- Links a plastic hand lever to the pawl that drives a ratchet wheel, and limits the lever's swing.
- Datum: camshaft axis, lever at rest. Places are radius and angle, from the rearward horizontal upward.
- Turns on a 12 mm shaft, between the wheel and the lever.
- Lever: carried on two posts with 8 mm spigots, 4 long, at 22/20° and 22/200°. They are welded to the plate round their 14 mm feet; the lever's middle is 20 mm off the plate.
- Pawl: on the wheel's side, its middle 4.5 mm off the plate, on an 8 mm stud with a 14 mm collar at 50/50°. The stud's end is riveted and may not stand out on the lever's side.
- Spring pegs of 3 mm: pawl spring at 67/72°, lever's return spring at 36/120°.
- A fixed post, 10 mm thick, stands at 46/345°. The lever swings 50° toward rising angles and stops on it both ways.
- Hand torque up to 45 Nm, from 250 N at 180 mm; pawl force 1200 N at the stud.
- Seen through a slot in the cover, from which it screens the ratchet wheel, 80 mm across. 2000 a year.

All the connections lie in one plane, so a flat plate does the job: 5 mm S355, laser-cut, with its holes finished in one jig. It is blackened because it shows behind the cover's slot.

The stops need no extra piece. A curved slot, 10.25 wide on radius 46, runs from 295° to 345° round the fixed post, and its two ends limit the swing to 50°. At the end of a hard pull, 45 Nm / 46 mm = 980 N presses on 10 × 5 mm, or 20 MPa.

The pawl's stud gets an 8 mm hole with a countersink 11.6 wide on the lever's side, where its end is riveted below the surface. That leaves 3.2 mm of straight bore: 1200 N / (8 × 3.2) = 47 MPa. The pawl also tilts the stud with 1200 N × 4.5 mm = 5.4 Nm; its collar takes that, and pulls on the riveted end with about 770 N. The posts share the torque as a pair, 45 Nm / 44 mm = 1020 N each, which is 32 MPa on their 4 mm long spigots. As the lever's middle is 20 mm off the plate, each foot also bears up to 1020 N × 20 mm = 20 Nm. The spigots can't hold that; the weld round the 14 mm foot does, at about 65 MPa with a throat of 2 mm.

The outline is drawn tight round these points, with 5 to 13 mm radii. Only at the bottom does it reach further, to 46/245°, where it has no hole but covers the ratchet wheel's lower teeth.

At the front the plate doesn't yet screen the wheel. Between about 130° and 218° its edge runs as near as 31.5 mm to the axis, so the teeth, at 40 mm, stand out by up to 8.5 mm. When the lever is pulled, this gap swings down to where the slot is open below the lever: the teeth can be seen there, and a finger may reach them. The outline's 13 mm round at 22/200° must become one of 42 mm about the axis, which covers the teeth at every angle.

The part in build123d (millimetres):

```python
"""Handle root. Carries the driving pawl and screens the ratchet wheel, except its front teeth, from the cover's slot; the ends of its curved slot are the handle's stops."""

import cmath
import math
from build123d import *

def polar(radius, degrees):
    return cmath.rect(radius, math.radians(degrees))


def angle(way):
    return math.degrees(cmath.phase(way))


def swung(place, pivot, degrees):
    return pivot + (place - pivot) * polar(1, degrees)


PIN_D = 8
FRAME_T = 4
LEVER_T = 5
SPINDLE_D = 12
RIVET_D = 9.6
CAM_AXIS = -58 + 68j
HANDLE_SWING = 50
PAWL_PIVOT, PAWL_EAR, PAWL_LIFT = CAM_AXIS + polar(50, 50), CAM_AXIS + polar(63, 50), -6.9
HANDLE_SCREWS = [polar(22, 20), polar(22, 200)]
HANDLE_STOP = CAM_AXIS + polar(46, 345)
HANDLE_HOOK = CAM_AXIS + polar(36, 120)
PEG_D = 3
PAWL_SPRING_L = 27
PAWL_HOOK = swung(PAWL_EAR, PAWL_PIVOT, PAWL_LIFT)
PAWL_PEG, HOLDING_PEG = (hook + polar(PAWL_SPRING_L, 142) for hook in (PAWL_HOOK, PAWL_EAR))


def xy(place):
    return (place.real, place.imag)


def hull(*rounds):
    """A face whose sides are tangent to the rounds (place, radius), which are listed counter-clockwise."""
    normals = [angle(b - a) - math.degrees(math.acos((ra - rb) / abs(b - a))) for (a, ra), (b, rb) in zip(rounds, rounds[1:] + rounds[:1])]
    runs = []
    for k, (place, radius) in enumerate(rounds):
        start, wrap = normals[k - 1], (normals[k] - normals[k - 1]) % 360
        runs.append([place + polar(radius, start + wrap * part) for part in (0, 0.5, 1)])
    return closed(runs)


def closed(runs):
    """A face from arcs (start, crown, end) and the lines between them; an arc of no length is a sharp corner."""
    edges = []
    for (start, crown, end), following in zip(runs, runs[1:] + runs[:1]):
        if abs(end - start) > 1e-6:
            edges.append(Edge.make_three_point_arc(xy(start), xy(crown), xy(end)))
        if abs(following[0] - end) > 1e-6:
            edges.append(Edge.make_line(xy(end), xy(following[0])))
    face = Face(Wire(edges))
    return face if face.normal_at().Z > 0 else -face


def disc(a, b, diameter):
    return Face(Wire.make_circle(diameter / 2, Plane((a, b, 0))))


def prisms(faces, plane, amount, draft, mode):
    placed = [plane * face for face in (faces if isinstance(faces, list) else [faces])]
    extrude([face if amount > 0 else -face for face in placed], abs(amount), taper=draft, mode=mode)


def along_x(faces, start, end, draft=0, mode=Mode.ADD):
    """Extrudes faces of the side view (y, z) in the open BuildPart. With draft they narrow toward the end."""
    prisms(faces, Plane.YZ.offset(start), end - start, draft, mode)


CUT = Mode.SUBTRACT


def cross_holes(holes, start=-100, end=100):
    """Holes (place, diameter) along x."""
    along_x([disc(*xy(place), diameter) for place, diameter in holes], start, end, mode=CUT)


stop, pivot, peg, hook = (place - CAM_AXIS for place in (HANDLE_STOP, PAWL_PIVOT, PAWL_PEG, HANDLE_HOOK))
with BuildPart() as root:
    along_x(hull(*[(swung(stop, 0, -HANDLE_SWING * part), 10) for part in (2, 1, 0.5, 0)], (pivot, 9), (peg, 5), (hook, 7), (HANDLE_SCREWS[1], 13)), 0, LEVER_T)
    with BuildSketch(Plane.YZ):
        SlotArc(Edge.make_three_point_arc(*[xy(swung(stop, 0, -HANDLE_SWING * part)) for part in (0.003, 0.5, 0.997)]), 10.25)
    extrude(amount=LEVER_T, mode=CUT)
    cross_holes([(0, SPINDLE_D), (pivot, PIN_D), (peg, PEG_D), (hook, PEG_D)] + [(place, PIN_D) for place in HANDLE_SCREWS])
    along_x(disc(*xy(pivot), RIVET_D + 2 * (LEVER_T - FRAME_T)), LEVER_T, FRAME_T - 1, 45, CUT)

result = root.part
```
